Four of these carry a countertop water bath, so we need 4,000 a year. Each foot is turned to level the appliance and then locked.

Heights are from the bench, with the foot fully home. The foot is built round a standard M8 × 35 hexagon screw, pointing up. Its head is 13 mm across flats and 5.3 mm high, with the bearing face at 9 mm. The screw runs into a rivet nut under the appliance, whose lower face is at 20.5 mm. A 6.8 mm lock nut sits between foot and rivet nut.

The worst load is 127 N. The foot must turn with a spanner, must not let the screw spin in it, and must stand wet benches and cleaning agents.

Glass-filled nylon, PA6-GF30, is moulded over the screw's head. The hexagon is locked in the plastic, so the screw can't spin, and no steel touches the bench.

The pad is 38 mm across. The body ends 13.7 mm up, where the lock nut seats: 20.5 less 6.8. Its top is a 17 mm square, with nearly 4 mm of flat standing clear of the sloping pad for a spanner.

A solid pad would cool slowly and sink. The underside is therefore hollow between an outer rim and a ring under the screw's head, with six 1.4 mm ribs across the gap. Four small blind holes core out the square's corners for the same reason. About 2.7 mm of plastic remains beneath the head. Draft on the ribs and square lets the part leave the mould.

The part in CadQuery (millimetres):

```python
"""Foot. Moulded over the head of its stud; the square takes a spanner."""

import math

import cadquery as cq

NUTS = {4: (7, 3.2), 5: (8, 4.7), 8: (13, 6.8), 14: (21, 12.8)}
BASE = 24
FOOT_D = 38
FOOT_PAD = 5
FOOT_SQUARE = 17
STUD_D = 8
STUD_L = 35
STUD_Z = 9
RIVET_NUT_HEAD = 1.5
COVER_T = 2
FOOT_H = BASE - COVER_T - RIVET_NUT_HEAD - NUTS[STUD_D][1]


def hexagon(across, height):
    """Hexagon on z = 0 with its corners chamfered at both ends."""
    prism = cq.Workplane("XY").polygon(6, across / math.cos(math.pi / 6)).extrude(height)
    return (
        cq.Workplane("XY")
        .circle(across * 0.6)
        .extrude(height)
        .faces("<Z or >Z")
        .edges()
        .chamfer(across * 0.1 + 0.1)
        .intersect(prism)
    )


def make_foot_stud():
    shank = cq.Workplane("XY").circle(STUD_D / 2).extrude(-STUD_L)
    return hexagon(13, 5.3).union(shank)


r, hub, neck = FOOT_D / 2, FOOT_SQUARE / 2 + 1, STUD_Z - 1

ribs = (  # ribs in the hollow underside
    cq.Workplane("XY")
    .polarArray((r + hub) / 2 - 1, 0, 360, 6)
    .rect(r - hub - 1, 1.4)
    .extrude(neck, taper=-1)
    .intersect(cq.Workplane(obj=cq.Solid.makeCone(1.5 * r, hub, neck)))
)

section = (
    cq.Sketch()
    .polygon([(0, 1), (hub - 3.5, 1), (hub - 2.5, 0), (hub - 0.2, 0), (hub, 7), (r - 2.7, 4), (r - 2.5, 0),
              (r, 0), (r - 0.1, FOOT_PAD), (7, 10.5), (0, 10.5), (0, 1)])
    .vertices(cq.selectors.BoxSelector((hub - 1, 1.5, -1), (r - 1, 8, 1)))
    .fillet(0.6)
)
body = cq.Workplane("XZ").placeSketch(section).revolve(360, (0, 0, 0), (0, 1, 0))

square = (
    cq.Workplane("XY", origin=(0, 0, neck))
    .placeSketch(cq.Sketch().rect(FOOT_SQUARE, FOOT_SQUARE).vertices().fillet(1.5))
    .extrude(FOOT_H - neck, taper=1)
)

core = cq.Solid.makeCone(1.6, 1.8, 3)
cores = (  # cored corners
    cq.Workplane("XY", origin=(0, 0, FOOT_H - 3))
    .polarArray(7.4, 45, 360, 4)
    .eachpoint(lambda loc: core.moved(loc), True)
)

stud = make_foot_stud().rotate((0, 0, 0), (0, 1, 0), 180).translate((0, 0, STUD_Z))

result = body.union(ribs).union(square).cut(cores).cut(stud)
```
